The last housing of a robot's wrist holds the tool flange's bearing and the fixed ring of a strain wave gear. 100 a year; oil inside, metal dust outside.

Datum: its rear face, z forward. Behind it is the wrist body, 86 mm high, with six M4 threads at 38.5 mm radius (50, 90 and 130° to each side of the axis on which the wrist swings) and two 4 mm dowels on a 78 circle, which stand 6 mm proud at 70 and 250° from that axis, anticlockwise as seen from the front. The gear's ring, 70 mm across, projects 5 mm from that body and is held by twelve M3 on a 62 circle. Its thin cup, 50.4 across, turns inside the housing.

In front, a crossed roller bearing, 65 mm outside and 10 wide, ends flush with the front face at z 42, over a 0.5 mm shim. A cap is clamped on by the same six screws.

The wrist swings between fork arms 76 mm apart. The wrist's drive peaks at 140 N m.

Bearing and gear ring must be concentric, so one turned piece holds both. I choose 7075-T6: it is light at the arm's far end, and strong enough for the thin walls that the fork forces on us.

From the rear the bores are 70 mm, 5 deep, which centres on the gear ring; 54 mm through the middle, 1.8 mm clear of the turning cup; and 65 mm, 10.5 deep, for shim and bearing. The step between 70 and 54 carries the twelve M3 threads, 9.5 mm deep.

The outside follows the wrist body at 86 mm. That is too wide for the fork, so two flats bring it to 74, 1 mm clear each side. They leave 2 mm of wall beside the 70 bore, which is why the six through screws keep to top and bottom. Even there only 1.25 mm stands between screw hole and gear ring bore. That is the tightest spot, and drilling must hold it.

The model, in build123d:

```python
"""Wrist nose. x is the axis on which the wrist swings; the rear face, the brief's datum, lies at z = 36 and the front face at z = 78."""

import math
from collections import namedtuple
from build123d import *

SHIM = 0.5  # chosen at assembly, from 0.2 to 0.8
PITCH = {3: 0.5, 4: 0.7, 5: 0.8, 6: 1, 8: 1.25, 10: 1.5, 12: 1.75, 16: 2}
TAP_DRILL = {3: 2.5, 4: 3.3, 5: 4.2, 6: 5, 8: 6.8, 10: 8.5, 12: 10.2, 16: 14}
CLEAR = {3: 3.4, 4: 4.5, 5: 5.5, 6: 6.6, 8: 9, 10: 11, 12: 13.5, 16: 18}
SEAL_LEADS = {40: 1.5, 50: 1.75, 115: 2.75}  # DIN 3760: what the cone that opens a lip takes off the shaft's radius; it is twice as long


def looking(way, x=0, y=0, z=0):
    """The work plane through a point that looks along "+x", "-y" and so on."""
    normal = [int(way[0] + "1") * (way[1] == axis) for axis in "xyz"]
    return Plane((x, y, z), x_dir=(0, normal[0], 0) if normal[0] else (1, 0, 0), z_dir=normal)


def moved_to(plane, u, v):
    return Plane(plane.from_local_coords((u, v, 0)), plane.x_dir, plane.z_dir)


def polar(r, angle, u=0, v=0):
    return u + r * math.cos(math.radians(angle)), v + r * math.sin(math.radians(angle))


def bolt_circle(d, count, start=None):
    return [polar(d / 2, (180 / count if start is None else start) + k * 360 / count) for k in range(count)]


def corners(w, h, u=0, v=0):
    return [(u + a * w / 2, v + b * h / 2) for a, b in ((1, -1), (1, 1), (-1, 1), (-1, -1))]


def flipped(points):
    """The same points or circles, seen from the other side."""
    return [(p[0], -p[1], *p[2:]) for p in points][::-1]


def oblong(w, h, r, u=0, v=0):
    return [(*p, r) for p in corners(w - 2 * r, h - 2 * r, u, v)]


def hull(circles):
    """The outline of arcs and tangents round circles (u, v, r), which are listed anticlockwise."""
    if len(circles) == 1:
        return Wire.make_circle(circles[0][2], Plane((*circles[0][:2], 0)))
    pairs = list(zip(circles, [*circles[1:], circles[0]]))
    leave = [math.degrees(math.atan2(b[1] - a[1], b[0] - a[0]) - math.acos((a[2] - b[2]) / math.dist(a[:2], b[:2]))) for a, b in pairs]
    edges = []
    for k, (a, b) in enumerate(pairs):
        turn = (leave[k] - leave[k - 1]) % 360
        arc = [polar(a[2], leave[k - 1] + turn * t, *a[:2]) for t in (0, 0.5, 1)]
        edges += [Edge.make_three_point_arc(*arc), Edge.make_line(arc[2], polar(b[2], leave[k], *b[:2]))]
    return Wire(edges)


def slab(plane, circles, low, high):
    return Solid.extrude(plane.offset(low) * Face(hull(circles)), plane.z_dir * (high - low))


def rod(plane, d, low, high, u=0, v=0):
    return slab(plane, [(u, v, d / 2)], low, high)


def spun(points):
    """A solid of revolution about z through points (r, z)."""
    return Solid.revolve(Face(Wire.make_polygon([(r, 0, z) for r, z in points])), 360, Axis.Z)


Facing = namedtuple("Facing", "name plane circles above", defaults=[12])
Pocket = namedtuple("Pocket", "name plane circles depth above", defaults=[0])
Spigot = namedtuple("Spigot", "name plane d outer depth lead", defaults=[0])
Groove = namedtuple("Groove", "name plane d width bore")  # in a bore, up from the plane
BackFace = namedtuple("BackFace", "name plane circles width cutter")  # the far side of a wall, faced by a disc cutter through its opening; up from the plane
Side = namedtuple("Side", "name plane track depth")  # a deep wall, left by the rim of a face mill that runs along the track
SIDE_CUTTER = 50
Slot = namedtuple("Slot", "name plane ends width depth above", defaults=[0])  # one pass of an end mill of its width
Holes = namedtuple("Holes", "name plane points d depth kind above", defaults=["drill", 0])  # drill, ream, flat, tap or "tap through"


def hole_tool(cut):
    r, top = cut.d / 2, cut.above + 0.5
    if cut.kind == "tap":
        core, floor = TAP_DRILL[cut.d] / 2, -cut.depth - 3 * PITCH[cut.d]
        return spun([(0, top), (r, top), (r, -cut.depth), (core, -cut.depth), (core, floor), (0, floor - core * math.tan(math.radians(20)))])
    point = r * math.tan(math.radians(20)) * (cut.kind in ("drill", "ream"))
    return spun([(0, top), (r, top), (r, -cut.depth), (0, -cut.depth - point)])


def removed(cut):
    """The metal that a feature takes away."""
    if isinstance(cut, Facing):
        return [slab(cut.plane, cut.circles, 0, cut.above)]
    if isinstance(cut, Pocket):
        return [slab(cut.plane, cut.circles, -cut.depth, cut.above)]
    if isinstance(cut, Slot):
        return [slab(cut.plane, [(*at, cut.width / 2) for at in cut.ends], -cut.depth, cut.above)]
    if isinstance(cut, Side):
        return [slab(cut.plane, [(*at, SIDE_CUTTER) for at in cut.track[-2:]], -cut.depth, 1)]
    if isinstance(cut, Holes):
        return [moved_to(cut.plane, *p) * hole_tool(cut) for p in cut.points]
    if isinstance(cut, Groove):
        return [rod(cut.plane, cut.d, 0, cut.width)]
    if isinstance(cut, BackFace):
        return [slab(cut.plane, cut.circles, 0, cut.width)]
    r = cut.d / 2
    if isinstance(cut, Spigot):
        mouth = [(r, -cut.lead), (r - cut.lead, 0)] if cut.lead else [(r, 0)]
        return [cut.plane * spun([(cut.outer / 2, 0), (cut.outer / 2, -cut.depth), (r, -cut.depth), *mouth])]
    mouth = [(r, -cut.lead), (r + cut.lead, 0)] if cut.lead else [(r, cut.above)]
    return [cut.plane * spun([(0, mouth[-1][1]), (0, -cut.depth), (r, -cut.depth), *mouth])]


def machine(cuts):
    """Cuts the features into the part that is being built."""
    if cuts:
        add([tool for cut in cuts for tool in removed(cut)], mode=Mode.SUBTRACT)


Turned = namedtuple("Turned", "start outside inside edge grooves tracks seats", defaults=[(), 0.5, (), (), ()])


def contour(start, steps, edge, side, tracks=(), ground=(), stock=0):
    """Points (r, z) along a row of diameters, every outer corner chamfered. side: 1 for a shaft, -1 for a bore. stock: left on the diameters that are ground."""
    points = []
    for k, (d, end) in enumerate(steps):
        low, r, over = steps[k - 1][1] if k else start, d / 2, stock * (d in ground)
        for z, out in ((low, -1), (end, 1)):
            outer = d > 0 and (not 0 <= k + out < len(steps) or side * (d - steps[k + out][0]) > 2 * edge)
            cut, slope = (SEAL_LEADS[d], 2) if (d, out) in tracks else (edge * outer, 1)
            points += [(r + side * over, z - out * slope * (cut + over)), (r - side * cut, z)][::out] if cut else [(r + side * over, z)]
    return list(dict.fromkeys(points))


def half_section(shape):
    inside = shape.inside or [(0, shape.outside[-1][1])]
    with BuildSketch(Plane.XZ) as section:
        Polygon(*contour(shape.start, shape.outside, shape.edge, 1, shape.tracks), *contour(shape.start, inside, shape.edge, -1)[::-1], align=None)
        for d, low, width in shape.grooves:
            with Locations((d / 2, low)):
                Rectangle(d, width, align=Align.MIN, mode=Mode.SUBTRACT)
    return section.sketch


def turned(shape, cuts=()):
    with BuildPart() as piece:
        revolve(half_section(shape), Axis.Z)
        machine(cuts)
    return piece.part


PRONG_INSIDE = 38
WRIST_HALF = PRONG_INSIDE - 1
WRIST_D = 86
WRIST_FRONT = 36
CAP_BACK = 78
NOSE_SCREWS, NOSE_DOWELS = [polar(38.5, side * angle) for side in (1, -1) for angle in (50, 90, 130)], bolt_circle(78, 2, 70)
WAVE_D = 70
WAVE_SEAT = 41
WAVE_SCREWS = bolt_circle(62, 12)
J6_BEARING = (40, 65, 10)
J6_SEAT = CAP_BACK - J6_BEARING[2]
FLATS = [Facing("flat", side, oblong(70, 200, 5)) for side in (looking("+x", WRIST_HALF), looking("-x", -WRIST_HALF))]
WRIST_NOSE = (Turned(WRIST_FRONT, [(WRIST_D, CAP_BACK)], [(WAVE_D, WAVE_SEAT), (54, J6_SEAT - SHIM), (J6_BEARING[1], CAP_BACK)], 0.3),
              [Holes("screws", looking("-z", z=WRIST_FRONT), NOSE_SCREWS, CLEAR[4], CAP_BACK - WRIST_FRONT + 0.5),
               Holes("dowels", looking("-z", z=WRIST_FRONT), flipped(NOSE_DOWELS), 4, 7, "ream"),
               Holes("circular spline screws", looking("-z", z=WAVE_SEAT), WAVE_SCREWS, 3, 9.5, "tap"), *FLATS])

result = turned(*WRIST_NOSE)
```
